The cover of a kettle's filling mouth, lifted off by a knob many times a day. The datum is the level seat round the mouth, on the kettle's axis.

- It rests on the seat, which is flat from radius 64.5 to 71 mm.
- A separate ring hangs below it into the mouth. The ring's flange is 0.8 mm thick, reaches radius 72.3 mm and lies with its underside 0.8 mm above the seat. The lid must hold this flange for good, with no loose hardware.
- The handle's legs pass 75.8 mm from the axis on two sides and must never rub on the lid.
- The knob has a flat foot of 16.5 mm diameter. A 3.5 mm screw holds it from below, under a 9 mm washer.
- Steam at 100 °C wets the underside, so the surface is food-safe and bare.
- Keep it light and no more than 15 mm high without the knob.
- 20,000 a year.

The lid holds the ring with its own edge. A disc of 0.8 mm aluminium 3003 is pressed with its rim turned down, and the rim is then folded flat under the flange. The closed hem is three sheets, 2.4 mm thick. It reaches in to radius 69 mm, so it overlaps the flange by 3.3 mm and is itself the face that rests on the seat. The folded edge also leaves nothing sharp to the hand.

At 147 mm across, the lid passes the handle's legs with 2.3 mm a side.

Inside the brim the sheet steps up to 6.5 mm and runs into a low dome 10.5 mm high. This stiffens the thin sheet, and the step's 4 and 2 mm radii let it press without tearing. The crown has an 18 mm flat, so the knob's foot sits square, and a 3.8 mm hole for the screw.

CAD program (FreeCAD, mm):

```python
"""Lid."""

import math
import FreeCAD as App
import Part
from FreeCAD import Vector

LID_R, BRIM_R, STEP_R, STEP_H, DOME_H = 73.5, 65, 62, 6.5, 10.5
STEP_BLEND, BRIM_BLEND = 4, 2
LID_T, CROWN_R = 0.8, 9  # the sheet, and the flat under the knob
BRIM_H, HEM = 3 * LID_T, 4.5  # the brim's edge is hemmed shut over the skirt's flange
SCREW_HOLE = 3.8

fold_r = BRIM_H / 2

# The dome's arc leaves the crown level and runs to the step
run, drop = STEP_R - CROWN_R, DOME_H - STEP_H
dome_r = (run**2 + drop**2) / (2 * drop)
dome_z = DOME_H - dome_r

# The step's slope, by the direction it faces
slope = math.atan2(BRIM_R - STEP_R, STEP_H - BRIM_H)
nx, nz = math.cos(slope), math.sin(slope)

# Centres of the two blends
across = run * nx + (STEP_H - dome_z) * nz - STEP_BLEND
along = math.sqrt((dome_r - STEP_BLEND) ** 2 - across**2)
step_x = CROWN_R + across * nx - along * nz
step_z = dome_z + across * nz + along * nx
brim_x = BRIM_R + BRIM_BLEND * math.tan((math.pi / 2 - slope) / 2)
brim_z = BRIM_H + BRIM_BLEND

dome_angle = math.atan2(step_x - CROWN_R, step_z - dome_z)
tx, tz = math.cos(dome_angle), -math.sin(dome_angle)

# Directions to the middle of each blend
step_mid = (math.pi / 2 - dome_angle + slope) / 2
brim_mid = (math.pi / 2 + slope) / 2


def lid_line(depth):
    """Edges of the lid's line, from the screw hole to the edge of the hem, at a depth into the sheet; z = 0 lies on the body."""
    step_r, brim_r = STEP_BLEND - depth, BRIM_BLEND + depth
    hole = Vector(SCREW_HOLE / 2, 0, DOME_H - depth)
    crown = Vector(CROWN_R, 0, DOME_H - depth)
    dome_end = Vector(CROWN_R - (dome_r - depth) * tz, 0, dome_z + (dome_r - depth) * tx)
    step_middle = Vector(step_x + step_r * math.cos(step_mid), 0, step_z + step_r * math.sin(step_mid))
    step_end = Vector(step_x + step_r * nx, 0, step_z + step_r * nz)
    brim_start = Vector(brim_x - brim_r * nx, 0, brim_z - brim_r * nz)
    brim_middle = Vector(brim_x - brim_r * math.cos(brim_mid), 0, brim_z - brim_r * math.sin(brim_mid))
    brim_end = Vector(brim_x, 0, BRIM_H - depth)
    fold_top = Vector(LID_R - fold_r, 0, BRIM_H - depth)
    fold_middle = Vector(LID_R - depth, 0, fold_r)
    fold_bottom = Vector(LID_R - fold_r, 0, depth)
    hem_edge = Vector(LID_R - HEM, 0, depth)

    # The dome is drawn as a spline, which revolves cleanly
    dome = Part.BSplineCurve()
    dome.interpolate(
        Points=[crown, dome_end],
        InitialTangent=Vector(1, 0, 0),
        FinalTangent=Vector(tx, 0, tz),
    )
    curves = [
        Part.LineSegment(hole, crown),
        dome,
        Part.Arc(dome_end, step_middle, step_end),
        Part.LineSegment(step_end, brim_start),
        Part.Arc(brim_start, brim_middle, brim_end),
        Part.LineSegment(brim_end, fold_top),
        Part.Arc(fold_top, fold_middle, fold_bottom),
        Part.LineSegment(fold_bottom, hem_edge),
    ]
    return [curve.toShape() for curve in curves]


outer, inner = lid_line(0), lid_line(LID_T)

hem_end = Part.makeLine(Vector(LID_R - HEM, 0, 0), Vector(LID_R - HEM, 0, LID_T))
hole_wall = Part.makeLine(
    Vector(SCREW_HOLE / 2, 0, DOME_H - LID_T), Vector(SCREW_HOLE / 2, 0, DOME_H)
)

profile = Part.Face(Part.Wire(outer + [hem_end] + inner[::-1] + [hole_wall]))
result = profile.revolve(Vector(0, 0, 0), Vector(0, 0, 1), 360)
Part.show(result)
```
